- Hangs a tilting camera under the nose of a spraying drone.
- Datum: the underside of the nose tray, on the camera's centreline; x across.
- Tray: two 2.9 mm tapping screws from below at x = ±11, and a cable hole at x = 22.
- Camera unit: 58 mm long along its tilt axis, which lies across the aircraft at z = -28. Each end has an M4 thread on that axis.
- The camera is a 38 mm drum whose lens reaches 20 mm from the axis. It tilts from 20° up to 90° down.
- The unit weighs 75 g. Allow for a 50 N sideways knock at the axis.
- Outdoors, hosed daily.
- 30,000 a year.

The camera needs a hold at both ends and a clear sweep between them, which makes a U with its bridge against the tray. It is moulded in one piece in PA6-GF30, stiff enough at 3 mm.

The bridge's underside is 25 mm above the tilt axis, so the drum, 19 mm in radius, turns 6 mm below it and still clears the heads of the tapping screws. Outside, the yoke is 64 mm wide. The arms taper from about 38 mm at the tray to 24 mm at the tip, since bending is greatest at the bridge. A 50 N knock taken by one arm gives 1.25 N m there, about 21 MPa.

Inside, the arms stand about 58.2 mm apart at the axis, so the unit slips in and the two M4 screws draw them up to it. The pivot holes lie across the mould's opening and are drilled afterwards, which saves two slides. A 10 mm hole passes the cable.

The part in CadQuery (millimetres):

```python
"""Camera yoke."""

import cadquery as cq

CLEAR = {2.5: 2.9, 3: 3.4, 4: 4.5, 5: 5.5, 6: 6.6, 8: 8.4}  # ISO 273 clearance holes
NOSE_FLOOR = 400
CAMERA_AT = (0, -484, 372)
YOKE_W = 64
YOKE_WALL = 3
YOKE_SCREW = 11
CAMERA_LEAD = 22

YOKE_DROP = NOSE_FLOOR - CAMERA_AT[2]


def yoke_moulding():
    block = (
        cq.Workplane("XY")
        .workplane(invert=True)
        .rect(YOKE_W, 44)
        .extrude(YOKE_DROP + 13, taper=0.55)
    )
    side = (
        cq.Workplane("YZ")
        .polyline([(-20, 6), (-12, -YOKE_DROP - 12), (12, -YOKE_DROP - 12), (20, 6)])
        .close()
        .extrude(YOKE_W, both=True)
        .edges("|X")
        .fillet(5)
    )
    cavity = (
        cq.Workplane("XY", origin=(0, 0, -YOKE_DROP - 13))
        .rect(YOKE_W - 2 * YOKE_WALL + 0.4, 60)
        .extrude(YOKE_DROP + 13 - YOKE_WALL, taper=0.55)
    )
    screws = (
        cq.Workplane("XY")
        .pushPoints([(YOKE_SCREW, 0), (-YOKE_SCREW, 0)])
        .circle(CLEAR[3] / 2)
        .extrude(-YOKE_WALL)
    )
    lead = cq.Workplane("XY").center(CAMERA_LEAD, 0).circle(10 / 2).extrude(-YOKE_WALL)
    return block.intersect(side).cut(cavity).cut(screws).cut(lead)


def yoke_holes():
    """The pivot holes, in line through both arms."""
    return (
        cq.Workplane("YZ", origin=(0, 0, -YOKE_DROP))
        .circle(CLEAR[4] / 2)
        .extrude(YOKE_W / 2 - 0.25, both=True)
    )


result = yoke_moulding().cut(yoke_holes())
```
